- Holds the lamps at one end of a small electric vehicle, and at the front also a horn speaker. The same part should serve both ends.
- It fixes to the outer face of a level aluminium tube, 910 mm long, from 644 to 674 mm above the road.
- Lamps: centres 325 mm left and right of the middle, 590 high. Each has two M6 threads in its back, 36 mm apart and level, and a lead that leaves 22 mm above its centre.
- Speaker: at the middle, 624 high, with the same pair of threads; its body is 36 mm high.
- A lamp weighs 0.5 kg, reaches about 100 mm forward, and must hold its beam steady on rough roads, up to 5 g.
- Damp and spray; 240 a year.

All three units hang below one tube, so a single flat plate across its face carries them and keeps both lamps in line. It is laser-cut from 3 mm aluminium 5052 and welded to the tube, which it overlaps by the full 30 mm.

At 5 g a lamp's 0.5 kg, some 60 mm ahead of the plate, makes 1.5 Nm. Over a strip 140 mm wide that is 1.5 Nm / 210 mm³ = 7 MPa. The 3 mm is there for a steady beam, not for strength.

The plate is 760 mm wide. Behind the lamps it reaches down to 552 mm; in the middle it stops at 600, because the speaker needs no more. Each pair of M6 threads gets 6.6 mm holes, and each lamp's lead a 12 mm hole above them. The outline is symmetrical, so the plate fits either end; at the rear the speaker's holes stay empty.

The part in OpenSCAD (millimetres):

```openscad
// Lamp plate.

$fn = 96;

BOTH = [1, -1];
LAMP_Y = 325;
LAMP_Z = 590;
CLEARANCE = 6.6;  // M6
DECK_Z = 659;
LAMP_TAPS = [for (s = BOTH) s * 18];
SPEAKER_Z = 624;
THICKNESS = 3;

function unit(v) = v / norm(v);

// Corners for u > 0, completed about u = 0.
function mirrored(corners) = concat(
    corners,
    [for (i = [len(corners) - 1 : -1 : 0]) [-corners[i][0], corners[i][1], corners[i][2]]]
);

// The arc of radius r that rounds corner p between its neighbours a and b.
function arc(a, p, b, r) =
    let (
        u = unit(a - p),
        v = unit(b - p),
        half = acos(u * v) / 2,
        centre = p + unit(u + v) * r / sin(half),
        first = p + u * r / tan(half) - centre,
        start = atan2(first[1], first[0]),
        sweep = -sign(cross(u, v)) * (180 - 2 * half),
        steps = ceil(abs(sweep) * $fn / 360)
    )
    [for (i = [0 : steps])
        let (t = start + sweep * i / steps)
        centre + r * [cos(t), sin(t)]];

// A face through corners [u, v, radius].
module outline(corners) {
    n = len(corners);
    points = [for (c = corners) [c[0], c[1]]];
    polygon([
        for (i = [0 : n - 1])
            each arc(points[(i + n - 1) % n], points[i], points[(i + 1) % n], corners[i][2])
    ]);
}

// Holes of one size, each at its place in y and z.
module drill(d, places) {
    for (p = places)
        translate(p) circle(d = d);
}

// Drawn in y and z, extruded along +x.
rotate([90, 0, 90])
    linear_extrude(THICKNESS)
        difference() {
            outline(mirrored([
                [150, 600, 15],
                [240, 552, 15],
                [380, 552, 15],
                [380, DECK_Z + 15, 8]
            ]));
            drill(CLEARANCE, [for (s = BOTH, y = LAMP_TAPS) [s * LAMP_Y + y, LAMP_Z]]);
            drill(CLEARANCE, [for (y = LAMP_TAPS) [y, SPEAKER_Z]]);
            drill(12, [for (s = BOTH) [s * LAMP_Y, LAMP_Z + 22]]);  // for the lamps' leads
        }
```
